Two push terminals for speaker wire must be held on a die-cast aluminium frame and kept electrically apart from it. The frame offers two M4 tapped bosses, 8.2 mm in diameter and 46 mm apart, on a line 109.5 mm from the driver's axis; everything has to pass a 268 mm round cut-out. Each terminal has a 12 mm body and a neck of 7.8 mm with two flats 6.3 mm apart, which must not turn, so that the wire hole faces outward. Bare wire up to 8 AWG goes in by hand, and a wire may be tugged with 100 N. The place is a car boot, damp and up to 60 °C.

Insulation and a non-turning hole both point to a plastic plate, moulded in PBT with 30% glass, which holds its size in damp and heat. It is flat, 57 x 16 x 4 mm, with 6 mm corners.

The terminals sit 19 mm apart between the two screws. That leaves 7 mm between their bodies, so a stray strand doesn't easily bridge them. Each hole is 8 mm round with flats 6.5 mm apart, and the flats lie so that the wire hole points away from the axis. The screw holes are 4.5 mm, which allows for the casting's spread.

Pulling straight out on one terminal with 100 N bends the board by 100 × 13.5 × 32.5 / 46 = 954 N·mm. At the hole 8 mm of width remains, so the stress is 954 / (8 × 4² / 6) = 45 MPa, well within a glass-filled PBT. A sideways tug is to be tested.

The part in FreeCAD (millimetres):

```python
"""Terminal board. The origin is the middle of the face that carries the terminals' bodies; the other face, at +Z, meets the bosses.
The driver's axis is parallel to Z, 109.5 mm away on the +X side, so outward is -X."""

import FreeCAD as App
import Part
from FreeCAD import Vector

BOARD_L = 57
BOARD_W = 16
BOARD_T = 4
BOARD_HOLE = 4.5
BOSS_PITCH = 46
POST_PITCH = 19
POST_HOLE = 8
POST_FLAT = 6.5
POST_YS, BOSS_YS = (POST_PITCH / 2, -POST_PITCH / 2), (-BOSS_PITCH / 2, BOSS_PITCH / 2)


def post_hole():
    """The binding post's panel hole: two flats keep it from turning, with its wire hole pointing outward."""
    flats = Part.makeBox(POST_HOLE, POST_FLAT, BOARD_T, Vector(-POST_HOLE / 2, -POST_FLAT / 2, 0))
    # the cylinder's seam is turned to +Y, where the flat removes it
    barrel = Part.makeCylinder(POST_HOLE / 2, BOARD_T).rotated(Vector(0, 0, 0), Vector(0, 0, 1), 90)
    return barrel.common(flats)


board = Part.makeBox(BOARD_W, BOARD_L, BOARD_T, Vector(-BOARD_W / 2, -BOARD_L / 2, 0))
upright = [e for e in board.Edges if abs(e.Vertexes[0].Z - e.Vertexes[-1].Z) > BOARD_T / 2]
board = board.makeFillet(6, upright)
for y in BOSS_YS:
    board = board.cut(Part.makeCylinder(BOARD_HOLE / 2, BOARD_T, Vector(0, y, 0)))
for y in POST_YS:
    board = board.cut(post_hole().translated(Vector(0, y, 0)))

result = board
Part.show(result)
```
